Air lines cross a robot tool changer through face seals. Each seal is held in its pocket by a nozzle that also passes the air. Heights (mm) are from the pocket's floor.

Neighbours:
- Pocket Ø17.2, with an M6 thread 9.5 deep below its floor and a Ø5 air duct beyond.
- Rubber seal: foot 1.5 thick with a Ø11 hole; above the foot, a wall of inside Ø14.2. The foot must be clamped airtight.
- Opposite plate: its face comes down to 2.75, with a 90° countersink, Ø10.7 at the face, leading to a Ø5 duct. Nothing may touch it.

Needs: at least 2.5 clear bore; air at 6 bar; removal from the front with a screwdriver, tightened to 2 N·m; no rust. Yearly quantity 12,000.

303 stainless suits 12,000 small threaded pieces: it resists rust and cuts freely. Each is turned and threaded from bar, then slotted.

A Ø8 foot, 1.15 high, seats on the pocket's floor. Metal therefore stops the screw, and the seal's foot is always pressed from 1.5 to 1.15, a squeeze of 23%. The Ø13.8 head leaves 0.2 to the seal's wall all round.

Above the head a 45° cone runs from Ø10 to Ø6 and rises 1.65 into the opposite countersink, with 0.7 radial clearance. It gives height for the screwdriver slot, 1.2 wide and 1.3 deep.

The bore is Ø3. A Ø4.7 relief under the foot lets the thread run out, and is the weakest section, with a 0.85 wall. At 2 N·m the screw pulls with about 1,700 N, or 160 MPa there, so the bore should not be opened further.

CAD program (OpenSCAD, mm):

```openscad
// Nozzle. It seats on the pocket's floor at z = 0, and its head clamps the port seal.

$fn = 96;

M6 = 6;
NOZZLE_D = 13.8;
NOZZLE_BORE_D = 3;
NOZZLE_T = 2.4;
NOZZLE_FOOT_D = 8;
NOZZLE_FOOT_L = 1.15;
CONE_D = 10;
CONE_H = 2;
SLOT_W = 1.2;
SLOT_L = 1.3;
NOZZLE_L = 8;
NECK_D = 4.7;
NECK_L = 1.6;

eps = 0.01;

// A solid of revolution from [diameter, z] corners.
module turned(profile) {
    rotate_extrude()
        polygon([for (p = profile) [p[0] / 2, p[1]]]);
}

NOZZLE_TOP = NOZZLE_T + CONE_H;
NOZZLE_CONE = [
    [NOZZLE_D, NOZZLE_T],
    [CONE_D, NOZZLE_T],
    [CONE_D - 2 * CONE_H, NOZZLE_TOP]
];
NOZZLE_SHANK = [
    [NECK_D, -NOZZLE_L],
    [M6, (M6 - NECK_D) / 2 - NOZZLE_L],
    [M6, -NECK_L],
    [NECK_D, -NECK_L],
    [NECK_D, 0],
    [NOZZLE_FOOT_D, 0],
    [NOZZLE_FOOT_D, NOZZLE_FOOT_L],
    [NOZZLE_D, NOZZLE_FOOT_L]
];

module nozzle() {
    difference() {
        turned(concat([[0, -NOZZLE_L]], NOZZLE_SHANK, NOZZLE_CONE, [[0, NOZZLE_TOP]]));
        translate([0, 0, -NOZZLE_L - eps])
            cylinder(d = NOZZLE_BORE_D, h = NOZZLE_L + NOZZLE_TOP + 2 * eps);
        translate([0, 0, NOZZLE_TOP])
            cube([NOZZLE_D, SLOT_W, 2 * SLOT_L], center = true);
    }
}

nozzle();
```
